- Job: passes the push of a wave washer to the inner ring of a turntable's lower bearing, and to nothing else.
- Datum: the bearing's lower face, on the spindle's axis.
- Spindle: 11.98 mm across, running through the part.
- Bearing: 12 x 28 x 8 mm. Its inner ring reaches out to 17.1 mm diameter; nothing beyond that turns with the spindle.
- Wave washer: 12.5 mm inside, 20 mm outside. Its upper side lies 3 mm below the datum.
- Load: light axial preload. The part turns with the spindle at up to 10 rpm.
- Place: closed space under a laboratory instrument, dry.
- Quantity: 150 a year.

The washer is wider than the bearing's inner ring, so placed directly against the bearing it would rub on parts that do not turn with the spindle. A 3 mm long ring keeps it away.

I make the ring 16 mm across. That stays 0.55 mm inside the inner ring's edge all round and leaves a wall of nearly 2 mm, far more than a light preload needs. The bore is 12.1 mm, 0.12 mm over the spindle: it slides on by hand, and the ring can lie flat on the bearing instead of being held askew by the shaft.

It is turned from 303 bar, which cuts freely and needs no coating that could flake into the bearing. Both outer edges have a 0.4 mm chamfer, so the ring has no wrong way round.

CAD program (OpenSCAD, mm):

```openscad
// Spindle spacer, drawn up from its lower end, where the wave washer pushes; the bearing's lower face is at z = 3.

$fn = 96;

LEAD = 0.4;
SPINDLE_D = 12;
SPACER_H = 3;

eps = 0.01;

// A bar from z = 0, with a lead-in at both ends.
module bar(d, h) {
    rotate_extrude()
        polygon([
            [0, 0],
            [d / 2 - LEAD, 0],
            [d / 2, LEAD],
            [d / 2, h - LEAD],
            [d / 2 - LEAD, h],
            [0, h]
        ]);
}

difference() {
    bar(SPINDLE_D + 4, SPACER_H);
    translate([0, 0, -eps])
        cylinder(d = SPINDLE_D + 0.1, h = SPACER_H + 2 * eps);
}
```
